- Drives both rear wheels of a toy car and the pinion of its lift.
- Datum: the car's middle; x to the left, in mm.
- Bearings, 3.1 bore: x -15.8 to -11.5 and 27.1 to 31.6. A gear cluster, 3.1 bore, also spins freely on it at -22.1 to -16.
- Must turn with it:
  - axle gear, slid on, -30.3 to -22.3
  - right wheel, pressed on, -45.7 to -37.3
  - lift pinion, 5 long with a 2.98 bore, pressed on from the left up to x 21.9
  - pawl, slid on, 39.9 to 44.9
  - end cap, pressed on, 44.9 to 50.1
- It is pushed in from the left with the pinion on; the other pieces follow from both ends.
- 0.11 N m with the motor stalled, 370 rpm running.
- Indoors; 150,000 a year.

Four of the five driven pieces go on after the axle has passed its bearings, so nothing on the ends may be larger than the 3 mm shaft. I give both ends a hexagon, 2.5 mm across flats. Its corners measure 2.89 mm and pass through every bore, and it turns the slid-on pieces without pins or screws.

The right hexagon runs from -45.7 to -22.3 and serves gear and wheel. The left one runs from 39.9 to 50.1, for pawl and cap. Between them the shaft stays round for the bearings and the cluster.

A collar, 4.2 mm in diameter and 1 mm long, ends at x 21.9 and stops the pinion as it is pressed on. On a plain shaft the pinion's bore would grip by only 0.02 mm. A moulded bore can vary by as much, so some pinions would slip and not lift. I therefore have a straight knurl rolled under the pinion, from x 22.4 to 26.4, with 24 ridges raised to 3.08 mm. Even in a bore 0.02 mm too wide, they bite (3.08 - 3.00) / 2 = 0.04 mm deep. No bearing has to pass over it: the left one slides on afterwards and stops at x 27.1.

At the hexagon, taken as a 2.5 mm round, 110 N mm gives 16 x 110 / (π x 15.6) = 36 MPa. Low-carbon steel is ample. Cold heading forms the collar and the hexagons without cutting, the knurl is rolled, and nickel plating protects the axle.

The model, in CadQuery:

```python
"""Rear axle, drawn along z, which is the brief's x."""

from math import cos, radians, sin
import cadquery as cq


def polar(centre, radius, angle):
    return centre[0] + radius * cos(radians(angle)), centre[1] + radius * sin(radians(angle))


RUN = 0.2
HEX = 2.5
AXLE_D = 3
FACE = 2.7
AXLE_GEAR_X = -25.3
AXLE_PINION_X = 21.9
GEAR_HUB_END = 0.3
COLLAR_D = 4.2
COLLAR_L = 1
KNURL_D = 3.08  # over the ridges
KNURL_RIDGES = 24
REAR_X = 36.3
RIM_START = 1
PAWL_W = 2.4
PAWL_L = 5
PAWL_X = REAR_X + RIM_START + PAWL_W + RUN  # the pawl's inner end
RIGHT_HUB_END = 9.4
LEFT_HUB_END = 13.6
CAP_X, CAP_SLEEVE = PAWL_X + PAWL_L, REAR_X + LEFT_HUB_END + RUN - PAWL_X - PAWL_L
REAR_AXLE_ENDS = (-REAR_X - RIGHT_HUB_END, CAP_X + CAP_SLEEVE)


def rod_section(d, z0, z1, lead=0.3):
    return [(0, z0), (d / 2 - lead, z0), (d / 2, z0 + lead), (d / 2, z1 - lead), (d / 2 - lead, z1), (0, z1)]


def steel(section, flats=()):
    """A round piece; flats are the lengths (from, to) over which it is a hexagon."""
    piece = cq.Workplane("XZ").polyline(section).close().revolve(360, (0, 0, 0), (0, 1, 0))
    for start, end in flats:
        piece = piece.cut(
            cq.Workplane("XY", origin=(0, 0, start))
            .circle(AXLE_D)
            .polygon(6, HEX / cos(radians(30)))
            .extrude(end - start)
        )
    return piece


COLLAR = [(AXLE_D / 2, AXLE_PINION_X - COLLAR_L - 0.6), (COLLAR_D / 2, AXLE_PINION_X - COLLAR_L), (COLLAR_D / 2, AXLE_PINION_X), (AXLE_D / 2, AXLE_PINION_X)]  # the pinion's stop
REAR_AXLE_SECTION = sorted([*rod_section(AXLE_D, *REAR_AXLE_ENDS, 0.5), *COLLAR], key=lambda corner: corner[1])
REAR_AXLE_FLATS = [(REAR_AXLE_ENDS[0], AXLE_GEAR_X + FACE + GEAR_HUB_END), (PAWL_X, REAR_AXLE_ENDS[1])]
KNURL = (AXLE_PINION_X + 0.5, AXLE_PINION_X + 4.5)  # from and to, under the pinion


def make_rear_axle():
    ridges = [polar((0, 0), KNURL_D / 2 - (0 if k % 2 else 0.2), 180 * k / KNURL_RIDGES) for k in range(2 * KNURL_RIDGES)]
    # the knurl's ridges; the fine grooves that rolling leaves beside them aren't drawn
    knurl = cq.Workplane("XY", origin=(0, 0, KNURL[0])).polyline(ridges).close().extrude(KNURL[1] - KNURL[0])
    return steel(REAR_AXLE_SECTION, REAR_AXLE_FLATS).union(knurl)


result = make_rear_axle()
```
